A current transformer cast into each pole of a 24 kV circuit breaker powers the overcurrent releases without a battery, and this part is its magnetic circuit. With 800 A at 50 Hz in the straight conductor on its axis, a winding of 160 turns delivers 5 A and has to reach 56 V, enough for two releases in series. The winding adds 6 mm on every face; inside it lies an earthed copper sleeve, 64 mm across and 70 mm long, which must stand out at both ends and needs resin round it, and outside it the pole's resin must stay 12 mm thick, so there is room for a bore of 82 mm or more, an outside of 128 mm and a length of 55 mm; 1,800 are needed a year.

The voltage sets the steel section. A ring 84 mm inside, 124 mm outside and 50 mm long has 20 x 50 mm, of which 95 % is steel. At 1.7 T it gives 4.44 x 50 x 160 x 0.00095 x 1.7 = 57 V, just over the 56 V asked. At 45 mm long it would give only 52 V. The margin is small, so the pick-up has to be tested.

The core is wound from grain-oriented strip, 0.3 mm thick. In a wound ring the flux follows the grain all the way round and crosses no joint, so little of the current is lost in magnetising it. Stacked plates would have corners where the flux runs across the grain.

The 84 mm bore leaves 4 mm of resin between winding and sleeve, and the winding's 62 mm length lets the sleeve stand out 4 mm at each end.

The strip's edges are sharp, so the ring is coated with epoxy powder before the enamelled wire is wound on it.

The part in FreeCAD (millimetres):

```python
"""CT core."""

import FreeCAD as App
import Part
from FreeCAD import Vector

CORE_D = 124
CORE_BORE = 84
CORE_W = 50

outer = Part.makeCylinder(CORE_D / 2, CORE_W)
bore = Part.makeCylinder(CORE_BORE / 2, CORE_W)

result = outer.cut(bore)
Part.show(result)
```
